Over each walk-in door of a generator housing, a crosspiece closes the frame between two jambs that stand 930 mm apart. Its underside is the top of the doorway. The outer surround sheet and the inner lining are 100 mm apart; it backs the first and holds the second. The lining reaches 25 mm below it as the door's stop. At mid-length, at the crosspiece's lower inner edge, the lining carries the anchor of the door's stay; a gust of 0.5 kN/m² on the open door pulls there with 1.35 kN, mostly outward. There are 80 a year, outdoors.

The gap between the two sheets fixes the depth at 100 mm. A square hollow section of 100 × 100 × 4 mm in S235 fills it, gives both sheets a flat face, and resists the twist that comes from a stay pulling at one edge.

Taken fully as bending at mid-length, the pull gives 1.35 kN × 930 / 4 = 314 Nm. With a section modulus of about 45 cm³ that is 7 MPa, so stiffness and weldability matter more than strength.

The piece is a plain sawn length of 930 mm, welded between the jambs. It needs no holes: the anchor is welded to the lining, whose 25 mm lip hangs free below this section.

The part in CadQuery (millimetres):

```python
"""Door head."""

import cadquery as cq

DOOR_W = 930
JAMB = (100, 100, 4)


def hollow_section(w, h, wall):
    outer = cq.Sketch().rect(w, h).vertices().fillet(2 * wall).reset()
    inner = cq.Sketch().rect(w - 2 * wall, h - 2 * wall).vertices().fillet(wall).reset()
    return outer.face(inner, mode="s")


def member(section, plane, length):
    """A sawn length of a section."""
    return cq.Workplane(plane).placeSketch(section).extrude(length / 2, both=True)


result = member(hollow_section(*JAMB), "YZ", DOOR_W)
```
